This is the heated upper face of a sandwich cooker, 500,000 a year, which rests on a 108 mm ring and hinges on the base. From the face's centre, y rearward and z away from the food, it carries a 6.5 mm heater tube at radius 38, open 35° either side of the rear; M3 screws for a shield 1 mm above the tube (radius 26.5 at 30°, 150°, 270°), earth (0, 53), and thermostat (±12, −9) and fuse clip (0, 16), both 4.7 mm above its back; a 22 mm fuse across y 4; and 2.9 mm countersunk shell screws at (0, −58.5) and (±20, 62). The shell's opening is 138 mm across, with a tail 74 mm wide that ends at y 94, and the plate needs 1 mm of air all round in it. On the axis y 78, z −24.25, 7.9 mm pivots reach inward to x ±21.5, and a ring pin, 5.45 mm thick right and 3.95 left, reaches ±21.2, lies in upright forks on the base and may leave upward only at the 108° stop, where base heels 14 mm long take 30 N applied 172 mm away.

One piece must spread heat, hold the controls and form the hinge, so I die-cast it in A380 aluminium, then drill, tap and nonstick-coat it. The slab is 3 mm thick. Two ribs behind it hold the heater, and their lips are staked over the tube for close contact.

Tapered bosses, 6.5 mm across at the top, bring each screw to its height, and two low ribs place the fuse.

Two struts, 7.5 mm thick at the root and centred at x ±21.6, reach the axis. Each has an oblong seat, 8.2 × 8.8 mm, so the plate can settle flat on the ring. Through it runs a channel 0.8 mm wider than the pin's nominal end, tilted so that it points straight up at 108° and traps the pin until the lid is almost there. A slide forms both from outside. The struts are cored from behind to avoid thick metal.

Heels beside the struts meet the base's about 13 mm from the axis: 30 × 172 / 13 = 400 N, shared by two.

The part in FreeCAD (millimetres):

```python
"""Top plate."""

import FreeCAD as App
import Part
from FreeCAD import Vector
from math import atan2, cos, degrees, radians, sin, sqrt, tan

CORE_DRAFT, CAST_DRAFT, BOSS_DRAFT = 2, 1.2, 3  # bores and hollows; outside of castings; cast bosses
WALL = 2.5
FOOT_H, BASE_H, LOWER_H, EGG_T, UPPER_H = 3, 44, 28, 2.5, 23
FACE_Z = FOOT_H + BASE_H
UPPER_Z = FACE_Z + LOWER_H + EGG_T
LID_Z = UPPER_Z + UPPER_H
OPEN = 108
HINGE_Y, HINGE_Z = 78, FACE_Z + LOWER_H + EGG_T / 2
TOP_AXIS = HINGE_Z - LID_Z
UPPER_STRUT = (21.6, 7.5, 8)
STRUT_FLARE = 2
HEEL_FROM = 12.5
PIVOT_SEAT = 31.5
SEAT_D = 8.2
SEAT_FLOOR = 20.8
PIN_D = 5.5
PIN_THIN = 4
PIN_ENDS = {1: PIN_D, -1: PIN_THIN}  # on the right and on the left
FLOAT = 0.8
CHANNEL_SLOPE = OPEN - 90
LID = (71, 39, 96)
PLATE_T = 3
PLATE_INSET = 3
LID_SCREWS = [(0, -58.5), (-20, 62), (20, 62)]  # one in front, two at the rear
SINK_D = 6.5
HEATER_R = 38
HEATER_D = 6.5
HEATER_GAP = 35
SHIELD_Z = PLATE_T + HEATER_D + 1
SHIELD_SCREWS = [(26.5 * cos(radians(a)), 26.5 * sin(radians(a))) for a in (30, 150, 270)]
STAT_Y = -9
STAT_PITCH = 24
STAT_EAR = 4.7
FUSE_Y = 4
FUSE_D = 5.2
FUSE_L = 22
CLIP_Y = 16
EARTH = (0, 53)
STAT_SCREWS, LOW_Z = [(s * STAT_PITCH / 2, STAT_Y) for s in (-1, 1)], PLATE_T + STAT_EAR
BOSS_D = 6.5
M3 = 3
TAP_DRILL = 2.5
THREAD_DEPTH = 5.4
DRILL_DEPTH = 6.6
TOP_BOSSES = [([*SHIELD_SCREWS, EARTH], SHIELD_Z), ([*STAT_SCREWS, (0, CLIP_Y)], LOW_Z)]


def slope(angle):
    return tan(radians(angle))


def turned(*corners):
    """Corners (r, z), revolved about z."""
    points = [Vector(r, 0, z) for r, z in corners]
    face = Part.Face(Part.makePolygon(points + points[:1]))
    return face.revolve(Vector(0, 0, 0), Vector(0, 0, 1), 360)


def placed(tool, places):
    """A copy of the tool at each place."""
    return [tool.translated(Vector(*place)) for place in places]


def posts(places, d, z0, z1, angle):
    """Round bosses, d across at z1 and wider toward z0."""
    foot = d / 2 + abs(z1 - z0) * slope(angle)
    return placed(Part.makeCone(foot, d / 2, z1 - z0, Vector(0, 0, z0)), places)


def arc(x, y, z, r, start, end):
    """Arc about (x, y) at height z, from one angle to the other."""
    angles = [radians(a) for a in (start, (start + end) / 2, end)]
    return Part.Arc(*[Vector(x + r * cos(a), y + r * sin(a), z) for a in angles])


def linked(arcs):
    """Closed wire of arcs, with straight lines where they are apart."""
    edges = []
    for this, following in zip(arcs, arcs[1:] + arcs[:1]):
        edges.append(this.toShape())
        a, b = this.EndPoint, following.StartPoint
        if (b - a).Length > 1e-6:
            edges.append(Part.LineSegment(a, b).toShape())
    return Part.Wire(edges)


def rectangle(x, y, length, width, z):
    """Rectangle centred on (x, y)."""
    corners = [(-1, -1), (1, -1), (1, 1), (-1, 1), (-1, -1)]
    return Part.makePolygon([Vector(x + i * length / 2, y + j * width / 2, z) for i, j in corners])


def oblong(a, b, r, z):
    """Slot with its round ends about a and b."""
    turn = degrees(atan2(b[1] - a[1], b[0] - a[0]))
    return linked([arc(*b, z, r, turn - 90, turn + 90), arc(*a, z, r, turn + 90, turn + 270)])


def drafted(section, z0, z1, angle):
    """Solid that narrows from z0 to z1; section(inset, z) draws its wire."""
    inset = abs(z1 - z0) * slope(angle)
    return Part.makeLoft([section(0, z0), section(inset, z1)], True, True)


def outline(plan, inset, z):
    """Plan of a housing or plate: a circle with a tail for the hinge."""
    r, half, end = (size - inset for size in plan)
    neck, corner = 8 + inset, 16 - inset
    neck_y = sqrt((r + neck) ** 2 - (half + neck) ** 2)
    a = degrees(atan2(neck_y, half + neck))
    return linked([
        arc(0, 0, z, r, 180 - a, 360 + a),
        arc(half + neck, neck_y, z, neck, 180 + a, 180),
        arc(half - corner, end - corner, z, corner, 0, 90),
        arc(corner - half, end - corner, z, corner, 90, 180),
        arc(-half - neck, neck_y, z, neck, 0, -a),
    ])


def roots(body, z):
    """The edges round all that stands on a plate's face."""
    faces = [f for f in body.Faces if isinstance(f.Surface, Part.Plane) and abs(f.CenterOfMass.z - z) < 0.01]
    face = max(faces, key=lambda f: f.Area)
    outer = face.OuterWire
    return [edge for wire in face.Wires if not wire.isSame(outer) for edge in wire.Edges]


def heater_ribs():
    """Two ribs with the heater's channel between them. Staked, their lips close over the tube."""
    r, top = HEATER_D / 2, PLATE_T + HEATER_D - 1
    half, lean = r + WALL, 1.15
    lip = sqrt(r ** 2 - (top - PLATE_T - r) ** 2)
    side = [
        (half + 1, 2),
        (half + 1, PLATE_T),
        (half, PLATE_T),
        (half - 0.3, top - lean),
        (half - 0.3 - lean, top),
        (lip, top),
    ]
    points = [Vector(0, HEATER_R + x, z) for x, z in [*[(-x, z) for x, z in side[::-1]], *side]]
    trough = Part.Arc(points[-1], Vector(0, HEATER_R, PLATE_T), points[0]).toShape()
    section = Part.Face(Part.Wire(Part.makePolygon(points).Edges + [trough]))
    ribs = section.revolve(Vector(0, 0, 0), Vector(0, 0, 1), 360)
    feet = [
        e
        for e in ribs.Edges
        if isinstance(e.Curve, Part.Circle)
        and abs(e.Curve.Center.z - PLATE_T) < 0.01
        and abs(abs(e.Curve.Radius - HEATER_R) - half) < 0.01
    ]
    return ribs.makeFillet(0.8, feet).cut(wedge(HEATER_GAP, top + 1, 1))


def wedge(angle, z0, z1):
    """The gap at the rear, where the heater's ends rise."""

    def section(inset, z):
        tip, back = inset / sin(radians(angle)), 60 - inset
        x = (back - tip) * slope(angle)
        return Part.makePolygon([Vector(0, tip, z), Vector(x, back, z), Vector(-x, back, z), Vector(0, tip, z)])

    return drafted(section, z0, z1, BOSS_DRAFT)


def heating_plate(slab, bosses):
    """The cooking face. Behind it are screw bosses and two ribs that place the fuse."""
    plate = slab.makeFillet(0.8, min(slab.Faces, key=lambda f: f.CenterOfMass.z).Edges)
    for places, z in bosses:
        plate = plate.multiFuse(posts(places, BOSS_D, PLATE_T, z, BOSS_DRAFT))
    plate = plate.makeFillet(0.6, roots(plate, PLATE_T))
    fuse_rib = drafted(
        lambda inset, z: rectangle(0, FUSE_Y, 2 - 2 * inset, FUSE_D - 2 * inset, z), PLATE_T, PLATE_T + 1.4, 8
    )
    fuse_ribs = placed(fuse_rib, [(s * (FUSE_L / 2 + 1.2), 0) for s in (-1, 1)])
    plate = plate.fuse(heater_ribs()).multiFuse(fuse_ribs).removeSplitter()
    hole = turned(
        (0, 0),
        (M3 / 2, 0),
        (M3 / 2, -THREAD_DEPTH),
        (TAP_DRILL / 2, -THREAD_DEPTH),
        (TAP_DRILL / 2, 0.45 - DRILL_DEPTH),
        (0, -DRILL_DEPTH),
    )
    return plate.cut(placed(hole, [(x, y, z) for places, z in bosses for x, y in places]))


def struts(size, axis_z):  # the hinge's two posts on a plate
    x, thick, r = size
    touch_y, touch_z = r * cos(radians(STRUT_FLARE)), axis_z - r * sin(radians(STRUT_FLARE))
    foot = touch_y - touch_z * slope(STRUT_FLARE)
    points = [
        Vector(-35, HINGE_Y - touch_y, touch_z),
        Vector(-35, HINGE_Y - foot, 0),
        Vector(-35, HINGE_Y + foot, 0),
        Vector(-35, HINGE_Y + touch_y, touch_z),
    ]
    end = Part.Arc(points[-1], Vector(-35, HINGE_Y, axis_z - r), points[0]).toShape()
    profile = Part.Face(Part.Wire(Part.makePolygon(points).Edges + [end])).extrude(Vector(70, 0, 0))
    upright = drafted(
        lambda inset, z: rectangle(0, HINGE_Y, thick - 2 * inset, 40 - 2 * inset, z), 0, axis_z - r - 1, CAST_DRAFT
    )
    uprights = placed(upright, [(-x, 0), (x, 0)])
    # heels, which the profile trims at the back
    heel = drafted(
        lambda inset, z: rectangle(0, HINGE_Y + foot, 9 - 2 * inset, 8 - 2 * inset, z),
        0,
        axis_z + HEEL_FROM,
        STRUT_FLARE,
    )
    heels = placed(heel, [(s * (x + 5.5), 0) for s in (-1, 1)])
    return profile.common(uprights[0].multiFuse(uprights[1:] + heels).removeSplitter())


def strut_hollows(size):
    """Cored from behind, where the struts are thickest."""
    x, thick, r = size

    def plan(inset, z):
        corner = 1 - inset
        i, j = (thick - 3.5) / 2 - 1, (r + 4) / 2 - 1
        return linked([
            arc(i, HINGE_Y + j, z, corner, 0, 90),
            arc(-i, HINGE_Y + j, z, corner, 90, 180),
            arc(-i, HINGE_Y - j, z, corner, 180, 270),
            arc(i, HINGE_Y - j, z, corner, 270, 360),
        ])

    hollow = drafted(plan, PLATE_T, PLATE_T - 1.5 * thick, BOSS_DRAFT)
    return placed(hollow, [(-x, 0), (x, 0)])


def channel(side):
    """A slot for one end of the ring pin, and outside it an upright oblong seat for a lid pivot.
    Shut, the slot lies across the base's fork, which locks the rings in; with the lid open both point up."""
    inside, reach = UPPER_STRUT[0] - UPPER_STRUT[1] / 2, PIVOT_SEAT + 1
    width = PIN_ENDS[side] + FLOAT + 2 * (reach - inside) * slope(CORE_DRAFT)
    seat = SEAT_D + 2 * (reach - SEAT_FLOOR) * slope(CORE_DRAFT)
    a = radians(CHANNEL_SLOPE)
    mouth = (-12 * cos(a), -12 * sin(a))
    slot = drafted(
        lambda inset, z: oblong(mouth, (0, 0), width / 2 - inset, z), side * reach, side * (inside - 1), CORE_DRAFT
    )
    play = (FLOAT - 0.2) / 2
    pivot = drafted(
        lambda inset, z: oblong((0, -play), (0, play), seat / 2 - inset, z),
        side * reach,
        side * SEAT_FLOOR,
        CORE_DRAFT,
    )
    tool = slot.fuse(pivot)
    # x, y, z of the tool turn to y, z, x
    tool.Placement = App.Placement(Vector(0, HINGE_Y, TOP_AXIS), App.Rotation(Vector(1, 1, 1), 120))
    return tool


slab = drafted(lambda inset, z: outline(LID, PLATE_INSET + inset, z), PLATE_T, 0, CORE_DRAFT)
plate = heating_plate(slab, TOP_BOSSES).fuse(struts(UPPER_STRUT, TOP_AXIS)).removeSplitter()
plate = plate.makeFillet(0.8, roots(plate, 0))
plate = plate.cut(strut_hollows(UPPER_STRUT)).cut(channel(-1)).cut(channel(1))
sink = turned((0, 0), (SINK_D / 2, 0), (1.6, SINK_D / 2 - 1.6), (1.5, PLATE_T), (0, PLATE_T))

result = plate.cut(placed(sink, LID_SCREWS)).removeSplitter()
Part.show(result)
```
